- Clamps the outer ring of a motor's front bearing in its aluminium flange, so that the shaft can't move toward the rear.
- Datum: the bearing's rear face, z = 0, plus rearward.
- Bearing: outside 52, outer ring's face from 44 to 52; inner ring 33.6 across, turning with a 30 mm shaft shoulder.
- The flange's hub ends 0.2 short of the bearing's face.
- Screws: four M4 from the front, on a 74 circle at 45°, ending at z = 5. Loose nuts aren't wanted near the winding.
- Two 3 mm dowels in the flange, on a 61 circle at 45° and 225°, reach z = 3.8.
- The winding and its insulator begin at z = 10.
- Load: 200 N rearward from the shaft.
- Inside a sealed motor. 6,000 a year.

With the screws coming from the front and no loose nuts, the plate itself has to hold the threads. That points to steel: 5 mm of S355 gives an M4 its full 5 mm of thread, and each screw takes only 50 N of the thrust. It also leaves 5 mm to the winding's insulator.

A flat plate is pierced and blanked in one stroke, then drilled and tapped in a jig and zinc plated. The bore is 44 mm, so the plate lies on the whole 4 mm face of the outer ring and stays clear of the seal, the inner ring and the shaft.

The outline is a 68 mm square with R8 corners, which puts the metal where the screws are. Two 3.2 mm holes slip over the dowels and hold the threads in line while the screws are started blind from the other side.

The part in CadQuery (millimetres):

```python
"""Bearing retainer."""

import math
import cadquery as cq

RETAINER_PCD = 74
RETAINER_W, RETAINER_R, RETAINER_BORE, RETAINER_T = 68, 8, 44, 5
DOWEL_PCD = 61
DOWEL_SLIP = 3.2


def turned(point, degrees):
    c, s = math.cos(math.radians(degrees)), math.sin(math.radians(degrees))
    return (point[0] * c - point[1] * s, point[0] * s + point[1] * c)


def ring_of(point, count=4):
    return [turned(point, 360 * k / count) for k in range(count)]


RETAINER_HOLES = ring_of(turned((RETAINER_PCD / 2, 0), 45))
DOWEL_HOLES = ring_of(turned((DOWEL_PCD / 2, 0), 45), 2)

retainer = (
    cq.Workplane("XY")
    .box(RETAINER_W, RETAINER_W, RETAINER_T, centered=(True, True, False))
    .edges("|Z")
    .fillet(RETAINER_R)
    .faces(">Z")
    .workplane(origin=(0, 0, RETAINER_T))
    .hole(RETAINER_BORE)
    .pushPoints(RETAINER_HOLES)
    .hole(4)
    .pushPoints(DOWEL_HOLES)
    .hole(DOWEL_SLIP)
)

result = retainer
```
